Each of an arm's two shoulder drives needs a piece that carries the motor over its reducer and closes the space between. Datum: the drive's axis and the outer face of the reducer's lid, z outward, y up.

- Lid: four M10 threads on R74 at 45°, 135°, 225° and 315°; three oil ports on R128 at 90°, 153° and 270°, with O-rings in the lid.
- Iron frame round it: Ø442 bore, face at z −0.5. It centres the motor, but must not take the clamping force.
- Motor: flange face at z 85, 180 square, Ø114.3 pilot, four M12 screws on R100 at the same angles as the lid's threads. Up to 39 kg, 380 long, 150 N m peak.
- Two leads arrive behind the frame's bore at the bottom, and leave toward sockets at x ±24, y −106 to −114.
- Oil is filled, checked and drained with the motor in place.
- Warms by 40 K. 600 a year.

Seven posts, oil ways and a cone in one piece call for a sand casting. Ductile iron also keeps the fit: aluminium would grow 442 × 12e-6 × 40 = 0.21 mm more than the frame, and the spigot has only 0.12 of play.

Four posts stand on the lid and take the M10 screws, whose heads are sunk under the motor's flange. The rim therefore stays 0.5 clear of the frame, while a 5 mm spigot centres the motor.

The motor's seat is 22 thick and the cone's wall about 12. The motor's weight asks little of them: 39 × 9.81 × 0.19 = 73 N m.

Three M20 plugs sit on R176, outside the motor's square. A slanted 6 mm drilling in a rib leads from each to its port. The room between stays dry, so the leads enter through a notch in the lower rim and leave by two Ø20 holes.

The part in build123d (millimetres):

```python
"""Shoulder cover. The outer face of the reducer's lid, the brief's z 0, is at z = 300 here; x and y are the brief's."""

from math import cos, hypot, radians, sin, tan
from typing import NamedTuple
from build123d import *

STOCK = 3  # on machined faces of castings
DRAFT = 1.2
LEAD = 1  # lead-in chamfer
PLAY = 0.06  # off the spigot's radius
PITCH = {4: 0.7, 5: 0.8, 6: 1, 8: 1.25, 10: 1.5, 12: 1.75, 16: 2, 20: 2.5, 24: 3}
CLEAR = {4: 4.5, 5: 5.5, 6: 6.6, 8: 9, 10: 11, 12: 13.5, 16: 17.5}
SINK = {5: 10, 6: 11, 8: 14, 10: 18, 12: 20, 16: 26}
CONE = {5: 11.2, 6: 13.44}  # ISO 10642 heads
MAIN_MOTOR = dict(side=180, length=280, notch=37, flange=18, pilot=114.3, circle=100, screw=12, shaft=35, stub=65, seal="Motor O-ring", power="M23")  # servo frame 180
MAIN_SOCKETS = {"M12": (24, -106, 90), "M23": (-24, -106, 90), "M40": (-24, -114, 160)}  # the mouths of the main motors' angled sockets, which face the flange
SEAT_CORNER = 25
CORNERS = (45, 135, 225, 315)
Z = Vector(0, 0, 1)
NEAR = Plane.XZ


def on(point, way, x_dir=None):
    """The place whose origin is point and whose Z is way."""
    return Plane(point, x_dir=x_dir, z_dir=way).location


class Cut(NamedTuple):
    """A set of like features. kind: face, square (a face of that side), bore, drill, sink (flat-bottomed), cone (countersunk, for a screw of that size), ream or tap. way points out of the metal;
    a face takes depth off above its points, all others go depth below them; cored is the diameter that is open already."""

    kind: str
    way: Vector
    points: list
    d: float
    depth: float = STOCK + 1
    cored: float = 0

    def places(self, lift=0):
        return [on(Vector(point) + self.way * lift, self.way) for point in self.points]

    def threads(self):
        return [{"male": False, "d": self.d, "pitch": PITCH[self.d], "from": Vector(p), "to": Vector(p) - self.way * self.depth} for p in self.points]


def ring(radius, angles, level=0, plane=Plane.XY, about=(0, 0)):
    """Points on a bolt circle; angles is a list, or a count that starts half a step round."""
    angles = [(k + 0.5) * 360 / angles for k in range(angles)] if isinstance(angles, int) else angles
    return [plane.from_local_coords((about[0] + radius * cos(radians(a)), about[1] + radius * sin(radians(a)), level)) for a in angles]


def sunk(name, size, way, points, head, through):
    """Counterbored clearance holes for cap screws."""
    floor = [Vector(p) - way * head for p in points]
    return {f"{name} counterbores": Cut("sink", way, points, SINK[size], head), name: Cut("drill", way, floor, CLEAR[size], through - head)}


def outline(corners, eyes=(), blend=0):
    """A sketch through corners (u, v) or (u, v, radius), with round eyes (u, v, radius) blended into it."""
    if sum(a[0] * b[1] - a[1] * b[0] for a, b in zip(corners, [*corners[1:], corners[0]])) < 0:
        corners = corners[::-1]
    with BuildSketch() as sketch:
        with BuildLine():
            Polyline([c[:2] for c in corners], close=True)
        make_face()
        for u, v, radius in (c for c in corners if len(c) == 3):
            fillet(sketch.vertices().sort_by_distance((u, v, 0))[0], radius)
        for u, v, radius in eyes:
            with Locations((u, v)):
                Circle(radius)
        if blend:
            straight_ends = [end for edge in sketch.edges().filter_by(GeomType.LINE) for end in edge.vertices()]
            fillet([p for p in straight_ends if any(abs(hypot(p.X - u, p.Y - v) - r) < 1e-4 for u, v, r in eyes)], blend)
    return sketch.sketch


def oblong(u0, u1, v0, v1, radius):
    return outline([(u0, v0, radius), (u1, v0, radius), (u1, v1, radius), (u0, v1, radius)])


def prism(sketch, plane, start, end):
    with BuildPart() as part:
        extrude(plane.offset(start) * sketch, end - start, dir=plane.z_dir)
    return part.part


def drafted(sketch, height, edge=0, draft=DRAFT):
    """The sketch drawn up (or down) from the parting with draft, its far edge rounded."""
    with BuildPart() as part:
        extrude(sketch, abs(height), taper=draft)
        if edge:
            fillet(part.faces().sort_by(Axis.Z)[-1].edges(), edge)
    return part.part if height > 0 else part.part.mirror(Plane.XY)


def section(profile):
    """The half section through (radius, z) or (radius, z, chamfer)."""
    with BuildSketch() as sketch:
        with BuildLine():
            Polyline([c[:2] for c in profile], close=True)
        make_face()
        for r, z, size in (c for c in profile if len(c) == 3):
            chamfer(sketch.vertices().sort_by_distance((r, z, 0))[0], size)
    return Plane.XZ * sketch.sketch


def turned(profile, place=Location()):
    with BuildPart() as part:
        revolve(section(profile), Axis.Z)
    return place * part.part


def boss(point, way, radius, height, draft=3):
    """A drafted round pad whose top is at point."""
    return turned([(0, 0), (radius, 0), (radius + height * tan(radians(draft)), -height), (0, -height)], on(point, way))


def machine(cuts):
    """Takes the features out of the part that is being built."""
    tools = []
    for cut in cuts.values():
        r, deep = cut.d / 2, -cut.depth
        if cut.kind == "face":
            wall = [(r, 0), (r, cut.depth)]
        elif cut.kind == "cone":
            head, shank = CONE[cut.d] / 2, CLEAR[cut.d] / 2
            wall = [(head, 0), (shank, shank - head), (shank, deep)]
        elif cut.kind == "bore":
            wall = [(r + LEAD, 0), (r, -LEAD), (r, deep)]
        elif cut.kind == "tap":
            core = r - PITCH[cut.d] / 2
            wall = [(r, 0), (r, deep), (core, deep), (core, deep - 3 * PITCH[cut.d])]
        else:
            wall = [(r, 0), (r, deep)]
        point = r / tan(radians(59)) if cut.kind == "drill" and (cut.d > 26 or cut.d < 12 and cut.depth > 100) else 0
        tool = prism(oblong(-r, r, -r, r, SEAT_CORNER), Plane.XY, 0, cut.depth) if cut.kind == "square" else turned([(0, 0), *wall, (0, wall[-1][1] - point)])
        tools += [place * tool for place in cut.places()]
    add(tools, mode=Mode.SUBTRACT)


CHEEK_OUT = 300
REDUCER_ROOM = 442
LID_FACE = 288
LID_THICK = 12
COVER_R, MOTOR_FACE, PLUG_R, PLUG_FACE = 225, 385, 176, 352
PLUG_ANGLES = {"fill": 90, "level": 153, "drain": 270}
PLUGS = ring(PLUG_R, PLUG_ANGLES.values(), PLUG_FACE)
PORT_R = 128  # a slanted drilling leads from each plug to a port in the reducer's lid
PORTS = ring(PORT_R, PLUG_ANGLES.values(), LID_FACE + LID_THICK)
COVER_SCREWS, COVER_ANGLES = 74, CORNERS  # under the motor's flange
GROMMET = 20
SHOULDER_COVER_CUTS = {
    **sunk("cover screws", 10, Z, ring(COVER_SCREWS, COVER_ANGLES, MOTOR_FACE + STOCK), 19, 90),
    "motor face": Cut("face", Z, [(0, 0, MOTOR_FACE)], 262, cored=108),
    "motor pilot": Cut("bore", Z, [(0, 0, MOTOR_FACE)], MAIN_MOTOR["pilot"], 24, 108),
    "motor screws": Cut("tap", Z, ring(MAIN_MOTOR["circle"], CORNERS, MOTOR_FACE), 12, 26),
    "clamp holes": Cut("drill", Z, ring(MAIN_MOTOR["circle"], CORNERS, MOTOR_FACE + STOCK), 8.5, 26),
    "cable holes": Cut("drill", Z, [(*MAIN_SOCKETS[plug][:2], MOTOR_FACE) for plug in ("M23", "M12")], GROMMET, 26),
    "plug seats": Cut("sink", Z, [p + Z * 12 for p in PLUGS], 36, 12),
    "plugs": Cut("tap", Z, PLUGS, 20, 16),
}
for name, plug, port in zip(PLUG_ANGLES, PLUGS, PORTS):
    slant = port - plug + Z * 18
    SHOULDER_COVER_CUTS[f"{name} way"] = Cut("drill", slant.normalized(), [port + slant.normalized() * 5], 6, slant.length + 5)
COVER_SPIGOT = 5


def shoulder_cover_blank(stock=STOCK):
    spigot, foot, top = (REDUCER_ROOM - 2 * PLAY) / 2 + stock, CHEEK_OUT - COVER_SPIGOT, MOTOR_FACE + STOCK
    with BuildPart() as part:
        revolve(section([(0, top), (127, top), (128, 377), (201, 331), (COVER_R - 1, 330, 3), (COVER_R, CHEEK_OUT), (COVER_R - 0.2, CHEEK_OUT - stock), (spigot, CHEEK_OUT - stock), (spigot, foot, 0.3), (0, foot)]), Axis.Z)
        add([boss(p + Z * 2, Z, 17, 24) for p in PLUGS])
    return part.part


def shoulder_cover_room(stock=STOCK):
    foot = CHEEK_OUT - COVER_SPIGOT
    with BuildPart() as part:
        revolve(section([(0, foot - 2), (192, foot - 2), (190, 324), (128, 363), (53.5, 363), (54.5, MOTOR_FACE + 20), (0, MOTOR_FACE + 20)]), Axis.Z)
        add([boss(p, -Z, 13, 68, 2) for p in ring(COVER_SCREWS, COVER_ANGLES, CHEEK_OUT - stock)], mode=Mode.SUBTRACT)
        add([boss(p - Z * 35, -Z, 16, 32) for p in PLUGS] + [boss(p - Z * stock, -Z, 14, 74, 2) for p in PORTS], mode=Mode.SUBTRACT)
        with Locations([Rot(0, 0, angle) for angle in PLUG_ANGLES.values()]):
            add(prism(outline([(PORT_R, CHEEK_OUT + 2), (150, CHEEK_OUT + 2), (PLUG_R - 6, 319), (PLUG_R - 6, 362), (PORT_R, 362)]), NEAR, -9, 9), mode=Mode.SUBTRACT)  # ribs round the oil ways
        with Locations((0, 0, foot - 1)):
            add(drafted(oblong(-44, 44, -213, -180, 8), 20, draft=3))  # cable notch
    return part.part


with BuildPart() as part:
    add(shoulder_cover_blank(0))
    add(shoulder_cover_room(0), mode=Mode.SUBTRACT)
    machine(SHOULDER_COVER_CUTS)

result = part.part
```
